- Fills and seals the window in a robot arm's top cover, through which cable fittings rise from a plate below.
- Datum: the conduit gland's axis, x along the arm, z from the plate's top.
- The plate spans x = −53 to 64 and y = ±37, with 6 mm corners.
- The cover's roof lies from z = 4 to z = 6. Its window spans x = −45 to 52 and y = ±27.
- Fittings: gland, 42 mm across its spanner flats, at (0, 0); socket and button, 16 mm, at (−33, ±14); air unions, 12 mm, at (44, ±15).
- Water must not collect in the window. IP54.
- It must stay in place while the cover is lowered over it.
- 400 are used each year.

Two leaks have to be closed: between plate and cover, and round five fittings. One foam pad can do both. I cut it from 5.5 mm closed-cell EPDM foam to the plate's full outline, 117 × 74 mm.

Its border lies under the cover's roof by at least 8 mm and is squeezed from 5.5 to 4 mm, about 27 %. The middle stays free and stands up into the window to half a millimetre below the brim, so almost no water can stand there.

The five holes are 0.5 mm smaller than the fittings (41.5, 15.5 and 11.5 mm), so the foam hugs them. The underside is self-adhesive, which holds the pad while the cover comes down. A steel-rule die cuts outline and holes together, in register.

The model, in CadQuery:

```python
"""Window gasket. Self-adhesive on its underside."""

import math
import cadquery as cq

OUTER_LENGTH = 275


def corners(dx, dy, centre=(0, 0)):
    return [(centre[0] + i * dx, centre[1] + j * dy) for i, j in ((1, 1), (-1, 1), (-1, -1), (1, -1))]


HTD_5M = dict(pitch=5, land=0.57, back=1.17, tooth=1.49, sunk=0.55, depth=2.16, root=1.56, tip=0.45, flank=6)  # ISO 13050: the belt, then the pulley's groove
LIFT_BELT = (105, 36, 24, 9, HTD_5M)


def pitch_r(teeth, form=HTD_5M):
    return teeth * form["pitch"] / (2 * math.pi)


def centres(belt):
    """The distance between the pulleys at which the belt is taut."""
    r1, r2, length = pitch_r(belt[1], belt[4]), pitch_r(belt[2], belt[4]), belt[0] * belt[4]["pitch"]
    distance = length / 2
    for _ in range(20):
        lean = math.asin((r1 - r2) / distance)
        distance = (length - math.pi * (r1 + r2) - 2 * lean * (r1 - r2)) / (2 * math.cos(lean))
    return distance


LIFT_AT = (OUTER_LENGTH - centres(LIFT_BELT), 0)
PLATE_SLOT = (29.5, 8)
LIFT_SCREWS = corners(*PLATE_SLOT, LIFT_AT)
POST_MARGIN = 6
WINDOW_GASKET, WINDOW_HUG = 5.5, 0.5  # the cover squeezes the foam's edge to 4; its middle fills the window, and its holes are tight on the fittings
POSTS = [(x, y) for x in (-47, LIFT_SCREWS[1][0]) for y in (31, -31)]
ARM_AIR, ARM_USER, ARM_BUTTON = [(44, -15), (44, 15)], (-33, 14), (-33, -14)
USER_SOCKET, BUTTON, AIR_UNION = (12, 1, 8, (16, 3), (12, 12)), (12, 1, 18, (16, 5), (9, 6.5)), (8, 0.75, 14, (12, 6), (7.5, 12.5))
GLAND_D = 44


gasket = (
    cq.Workplane("XY", origin=((POSTS[0][0] + POSTS[2][0]) / 2, 0, 0))
    .rect(POSTS[2][0] - POSTS[0][0] + 2 * POST_MARGIN, 2 * (POSTS[0][1] + POST_MARGIN))
    .extrude(WINDOW_GASKET)
    .edges("|Z")
    .fillet(POST_MARGIN)
)
for spots, d in (([(0, 0)], GLAND_D - 2), ([ARM_USER], USER_SOCKET[3][0]), ([ARM_BUTTON], BUTTON[3][0]), (ARM_AIR, AIR_UNION[3][0])):
    gasket = gasket.cut(cq.Workplane("XY").pushPoints(spots).circle((d - WINDOW_HUG) / 2).extrude(WINDOW_GASKET))

result = gasket
```
